A small underwater gripper must also cut 6 mm fibre rope. Each of its two fingers carries one of these, and the pair shears the rope as the jaw shuts.

Datum: the finger's pivot, with the jaw open; x toward the tip, y away from the jaw's centreline, which lies at y −26. To shut, the finger turns 26° toward that line.

- Seat: a slot 2.2 mm wide in the finger, cut by a 40 mm disc centred at (44.5, −9). One wall of the slot is the jaw's middle plane, where the two blades meet.
- Two 3 mm dowels cross the slot at (39, 3) and (50, 6).
- Force: 28 N m on each finger just before the jaw shuts. The middle of the edge is then 36 mm ahead of the pivot, so it cuts with about 780 N, square to the centreline.
- Sea water; the edge must last, and be replaceable.
- 60 a year.

Shearing needs two flat faces that pass close together, so one face stays flat and lies in the jaw's middle plane. The bevel is on the other face only, at 30°, and the edge is 16 mm long.

Stainless 420 can be hardened, which 316 can't, and still stands sea water if it is rinsed. The blank is laser-cut from 2 mm sheet, hardened, then ground to its edge.

At 2 mm thick it has 0.2 mm of play in its slot. The cut pushes on the bevel and presses it onto the slot's inner wall, so the two flat faces pass close together. Its back is an arc of 19.95 mm radius that follows the disc-cut slot's end. Two 3.1 mm holes take the dowels. These don't share the cut evenly: measured along the edge, they lie 0.4 and 11.6 mm from its middle, both toward the tip, so the first takes 780 × 11.6 / 11.2 = 808 N. It bears 808 / (3 × 2) = 135 MPa, which the hardened blade and a stainless dowel both stand. Driving the dowels out frees a worn blade.

The part in OpenSCAD (millimetres):

```openscad
// Rope blade.

$fn = 96;
eps = 0.01;

BLADE_PINS = [[253, 29], [264, 32]];
BLADE_SLOT = [258.5, 17, 40];
BLADE = [[246, 39], [251.2, 13.5], [265.6, 20.5], [271, 38.5]];  // shut, the flat faces lie together and the edges pass each other by 3

BLADE_T = 2;
BLADE_BEVEL = 30;

// The sides run on past the cutting edge, which the bevel trims.
module blade_blank() {
    a = BLADE[1];
    b = BLADE[2];
    linear_extrude(BLADE_T)
        difference() {
            intersection() {
                polygon([
                    BLADE[0],
                    a + 0.1 * (a - BLADE[0]),
                    b + 0.1 * (b - BLADE[3]),
                    BLADE[3]
                ]);
                translate([BLADE_SLOT[0], BLADE_SLOT[1]])
                    circle(d = BLADE_SLOT[2] - 0.1, $fn = 240);
            }
            for (pin = BLADE_PINS)
                translate(pin) circle(d = 3.1);
        }
}

// Everything outside the sloping face that rises inward from the cutting edge.
module bevel() {
    a = BLADE[1];
    edge = BLADE[2] - a;
    run = 1 / tan(BLADE_BEVEL);
    translate([a[0], a[1], 0])
        rotate([0, 0, atan2(edge[1], edge[0])])
            translate([-10, 0, 0])
                rotate([90, 0, 90])
                    linear_extrude(50)
                        polygon([
                            [-5, -eps],
                            [-eps * run, -eps],
                            [(BLADE_T + eps) * run, BLADE_T + eps],
                            [-5, BLADE_T + eps]
                        ]);
}

// Its flat face is the jaw's middle plane, z = 0, and its bevel faces outward.
// The open finger's pivot is at (214, 26), the jaw's centreline at y = 0.
module rope_blade() {
    difference() {
        blade_blank();
        bevel();
    }
}

rope_blade();
```
